One plate bridges two switch blocks and bears the shaft that operates both. Taking the shaft's axis as datum, the blocks offer posts for 4.2 mm tapping screws at x = -60 and +95, y = ±30. A front plate is fixed to it through posts, also for 4.2 mm screws, at x = -39.5 and +74.5, y = ±31. A 17 mm hardened bush sits fast on the shaft and turns with it in the plate. The links load the shaft's cams with up to 310 N; the rear cam sits 8 mm behind the plate and the shaft's other bearing 22 mm in front of it, so the bush pushes sideways with up to 310 x 30/22 = 420 N. Two links slide along x, one 0.2 mm from each face. To the right, a 16 mm guide roller travels from (62, -8) to (84.2, -8), and an 8 mm pin passes through from (66.4, 9.3) to (88.6, 9.3), rising to y = 14.5 midway; to the left, the same turned half round. Screw bosses begin at y = ±39. Annual quantity is 10,000.

The plate must hold both blocks, the shaft and the link guides in one true pattern. A single blank does that: 3 mm S355, with all openings pierced in the same die, then zinc plated. It is not hardened, because that would warp a plate this long and the links run 0.2 mm from it.

The bush hole is 17.2 mm; 420 N on 17 x 3 mm is 8 N/mm². Two straight slots, 16.2 mm wide, guide the rollers with 0.2 mm of play and are 0.5 mm longer than the travel at each end. Two more, 14.4 mm wide, clear the pins' arc by about half a millimetre. A 4.6 mm web remains between each pair.

Eight 4.6 mm holes take the screws. The outline is 202 x 74 mm. On the left it runs about 40 mm past the screws to hold the two slots there, and tapers.

The part in OpenSCAD (millimetres):

```openscad
// Carrier. The origin is midway between the two blocks, on the back face; the shaft's axis is at x = -17.5.
// ROLLERS, OUTPUT_X and CARRIER_WAYS are measured from the shaft's axis.

$fn = 96;

eps = 0.01;
PLAY = 0.2;
PITCH = 35;
BLOCK_X = 77.5;
BAYS = [for (k = [0:3]) (k - 1.5) * PITCH];
POLES = [for (k = [1:3]) BAYS[k]];  // the left bay stays empty
OUTPUT_D = 8;
TOGGLE_X = POLES[0];
CRANK_SWING = 100;
OUTPUT_R = 14.5;
AXIS_X = TOGGLE_X;
CARRIER_T = 3;
CARRIER_SCREW_Y = 30;
BUSH_D = 17;
ROLLER_D = 16;
ROLLERS = [[22.4, 0], [-44.6, 0], [62, -8]];  // on the open link: one closes, one opens, one guides
STROKE = 2 * OUTPUT_R * sin(CRANK_SWING / 2);
OUTPUT_X = BLOCK_X - STROKE / 2;
OUTPUT_Y = OUTPUT_R * cos(CRANK_SWING / 2);
CENTRE_POSTS = [for (x = [-57, 57], y = [-31, 31]) [x, y]];
CARRIER_OUTLINE = [[85, -37], [85, 37], [-85, 37], [-117, 20], [-117, -22], [-85, -37]];
CORNER_R = 5;
CARRIER_SCREWS = [for (x = [-BLOCK_X, BLOCK_X], y = [-CARRIER_SCREW_Y, CARRIER_SCREW_Y]) [x, y]];
BIG_CLEAR_D = 4.6;

// [x, y, width] for the guide roller and the output pin
CARRIER_WAYS = [
    [ROLLERS[2].x, ROLLERS[2].y, ROLLER_D + PLAY],
    [OUTPUT_X, (OUTPUT_Y + OUTPUT_R) / 2, OUTPUT_R - OUTPUT_Y + OUTPUT_D + 1.2]
];

// The face inside the corners, rounded by radius.
module outline(corners, radius) {
    offset(r = radius) offset(delta = -radius) polygon(corners);
}

module hole(place, d) {
    translate([place.x, place.y, -eps])
        cylinder(d = d, h = CARRIER_T + 2 * eps);
}

// A slot between the end centres a and b.
module slot(a, b, width) {
    hull() {
        hole(a, width);
        hole(b, width);
    }
}

module carrier() {
    difference() {
        linear_extrude(CARRIER_T) outline(CARRIER_OUTLINE, CORNER_R);

        hole([AXIS_X, 0], BUSH_D + PLAY);
        for (place = concat(CARRIER_SCREWS, CENTRE_POSTS))
            hole(place, BIG_CLEAR_D);

        for (s = [-1, 1], way = CARRIER_WAYS)
            slot([AXIS_X + s * (way.x - 0.5), s * way.y],
                 [AXIS_X + s * (way.x + STROKE + 0.5), s * way.y],
                 way.z);
    }
}

carrier();
```
